- Task: hold a 2.4 mm thermocouple lead just behind a hot block, so that the lead never flexes at its probe.
- It rides on a ram plate that moves 89 mm up and down at 150 mm/s.
- Datum: a point at mid-height on the plate's upright rear face. Seen from behind, M3 threads lie 10 and 17 mm to the left of it.
- The lead runs straight backward, 51.5 mm below the datum. It is held 26 mm behind the face by a bought plastic clip, 7 mm wide, whose M3 screw sits 6 mm above the lead. The clip lies against an upright surface through the datum, square to the face, and is on the right of that surface, seen from behind.
- The block, at 235 °C, ends 11 mm in front of the face's plane.
- Load: the lead's own weight and sway.
- 20 a year.

The load is tiny and the heat is not, so I take 2 mm stainless 304, which needs no paint that could burn.

One bend is enough. A foot, 22 mm long and 12 mm wide, lies on the ram plate's face with two 3.4 mm holes. From there the sheet turns square, runs backward and then hangs down as a leg, all in one flat plane. The leg is 12 mm wide and stands 26 mm behind the face, so the clip is well away from the block. A rounded inner corner of 6 mm joins arm and leg.

The clip's screw has an M3 thread directly in the sheet, 45.5 mm below the datum. Two millimetres give four turns, enough for a clip that weighs almost nothing, and no nut is needed behind it. The thread is tapped in a jig after bending.

CAD program (build123d, mm):

```python
"""Lead stay. Holds the thermocouple's lead just behind the block. Lies flat, its foot bent up at x = 0."""

from typing import NamedTuple
from build123d import *

UP = (0, 0, 1)
FORE, AFT = (1, 0, 0), (-1, 0, 0)
RIGHT = (0, 1, 0)
ON = (Align.CENTER, Align.CENTER, Align.MIN)
PITCH = {2.5: 0.45, 3: 0.5, 4: 0.7, 5: 0.8, 6: 1.0, 8: 1.25, 12: 1.5}  # M12 x 1.5 is the gland thread of IEC 60423
CLEARANCE = {3: 3.4, 4: 4.5, 5: 5.5, 6: 6.6}  # ISO 273, medium
LEAD_IN = 0.5
REAM_STOCK = 0.2
RAM_PLATE_T = 15
Z_TOOL = 261
INSULATOR_T = 10
CAGE_H = 24
BLOCK_H = 20
Z_INSULATOR = Z_TOOL - INSULATOR_T
Z_CAGE = Z_INSULATOR - CAGE_H
Z_BLOCK = Z_CAGE - BLOCK_H
Z_HEATER = Z_BLOCK + BLOCK_H / 2
STAY_T = 2
STAY_R = 2
STAY_W = 12
STAY_REACH = 26
STAY_FOOT = 22
STAY_SCREWS = (10, 17)
LEAD_CLAMP_REACH = 6
Z_RAM_EDGE = Z_TOOL + RAM_PLATE_T / 2
STAY_DROP = Z_RAM_EDGE - Z_HEATER


def facing(point, way):
    """The place at a point whose z axis looks that way."""
    return Plane(origin=point, x_dir=RIGHT if way in (FORE, AFT) else FORE if way[0] == 0 else UP, z_dir=way).location


class Holes(NamedTuple):
    """Like holes, from their mouths along one way. kind: drill, tap, ream, bore, or flat (flat-bottomed)."""

    name: str
    kind: str
    d: float
    depth: float
    way: tuple
    mouths: list
    through: bool = True
    counterbore: tuple = None
    countersink: float = None

    @property
    def pilot_d(self):
        return self.d - {"tap": PITCH.get(self.d, 0), "ream": REAM_STOCK}.get(self.kind, 0)

    @property
    def pilot_depth(self):
        return self.depth + {"tap": 3 * PITCH.get(self.d, 0), "ream": 1}.get(self.kind, 0)

    @property
    def mouth_d(self):
        return self.countersink or (self.d + 2 * min(LEAD_IN, self.d / 10) if self.kind in ("ream", "bore") else None)


def cut_holes(*sets):
    """Cuts hole sets into the part that is being built."""
    for holes in sets:
        with Locations(*[facing(mouth, holes.way) for mouth in holes.mouths]):
            Cylinder(holes.d / 2, holes.depth, align=ON, mode=Mode.SUBTRACT)
            if not holes.through and holes.pilot_depth > holes.depth:
                Cylinder(holes.pilot_d / 2, holes.pilot_depth, align=ON, mode=Mode.SUBTRACT)
            if holes.counterbore:
                Cylinder(holes.counterbore[0] / 2, holes.counterbore[1], align=ON, mode=Mode.SUBTRACT)
            if holes.mouth_d:
                Cone(holes.mouth_d / 2, holes.d / 2, (holes.mouth_d - holes.d) / 2, align=ON, mode=Mode.SUBTRACT)


STAY_BEND = STAY_R + STAY_T
STAY_HOLES = [Holes("lead clamp", "tap", 3, STAY_T, UP, [(-STAY_REACH, STAY_DROP - LEAD_CLAMP_REACH, 0)])]


def stay_arm(end):
    """The stay's flat arm from x = end backward, and its leg."""
    with BuildSketch() as arm:
        with Locations((end, 0)):
            Rectangle(STAY_REACH + end, STAY_W, align=(Align.MAX, Align.CENTER))
        with Locations((-STAY_REACH, STAY_DROP / 2)):
            SlotCenterToCenter(STAY_DROP, STAY_W, rotation=90)
        fillet(arm.vertices().sort_by_distance((STAY_W / 2 - STAY_REACH, STAY_W / 2))[0], STAY_W / 2)
    return arm.sketch


with BuildPart() as stay:
    with BuildSketch(Plane.XZ) as foot:
        Rectangle(2 * STAY_BEND, STAY_FOOT, align=(Align.MAX, Align.MIN))
        with Locations((-STAY_T, STAY_T)):
            Rectangle(2 * STAY_BEND, STAY_FOOT, align=(Align.MAX, Align.MIN), mode=Mode.SUBTRACT)
        for corner, radius in (((-STAY_T, STAY_T), STAY_R), ((0, 0), STAY_BEND)):
            fillet(foot.vertices().sort_by_distance(corner)[0], radius)
    extrude(amount=STAY_W / 2, both=True)
    extrude(stay_arm(-STAY_BEND), STAY_T, dir=UP)
    cut_holes(Holes("screws", "drill", CLEARANCE[3], STAY_T, AFT, [(0, 0, z) for z in STAY_SCREWS]), *STAY_HOLES)

result = stay.part
```
